A drone's motor sits on a cast base that rests on top of a 40 mm carbon arm tube, and this part closes the joint from below. The base offers four M4 threads, 26 mm either side of the tube's axis, in two rows 70 and 109 mm inboard of the rotor shaft; its flat faces end 1 mm above the tube's axis. The tube stops 58 mm short of the shaft. The rotor lifts with up to 250 N, which tries to prise the base off the tube. The clamp must not slip or crush the tube, and has to come apart for service. It is exposed to spray and washing. Each aircraft has four motors, so 4,000 a year.

The prising load comes first. About the far row of screws, 250 N acts at 109 mm, so the near row pulls 250 x 109 / 39 = 700 N, or 350 N per M4 screw. That is modest, but a carbon tube dislikes point loads, so the saddle hugs the tube's lower half along 52 mm.

The section never changes along the tube, so I extrude it in 6063-T6, saw it to length and drill four holes. That costs less than a casting and leaves the bore free of draft. The arch is 2.5 mm thick and the feet 6 mm, which keeps them straight under the screws.

The feet stop 1 mm below the tube's axis. With the base's 1 mm above it, 2 mm stays open and the screws always squeeze the tube. Tumbling takes off the saw burrs, and anodising protects it from spray.

CAD program (OpenSCAD, mm):

```openscad
// Tube saddle.

$fn = 96;

eps = 0.01;

CLEAR_M4 = 4.5;  // ISO 273 medium

TUBE_D = 40;
SPLIT = 1;
TAIL_SCREWS = [for (x = [-109, -70], s = [1, -1]) [x, s * 26]];
SADDLE_X = (TAIL_SCREWS[0][0] + TAIL_SCREWS[2][0]) / 2;
SADDLE_L = 52;
SADDLE_FOOT = 6;

module saddle_section() {
    difference() {
        union() {
            circle(d = TUBE_D + 5);
            offset(r = 1) offset(delta = -1)
                translate([-31, -SPLIT - SADDLE_FOOT])
                    square([62, SPLIT + SADDLE_FOOT]);
        }
        circle(d = TUBE_D);
        translate([-40, -SPLIT]) square([80, 40 + SPLIT]);
    }
}

module saddle_holes() {
    for (p = TAIL_SCREWS)
        translate([p[0], p[1], -SPLIT - SADDLE_FOOT - eps])
            cylinder(d = CLEAR_M4, h = SADDLE_FOOT + 2);
}

difference() {
    translate([SADDLE_X, 0, 0])
        rotate([90, 0, 90])
            linear_extrude(height = SADDLE_L, center = true)
                saddle_section();
    saddle_holes();
}
```
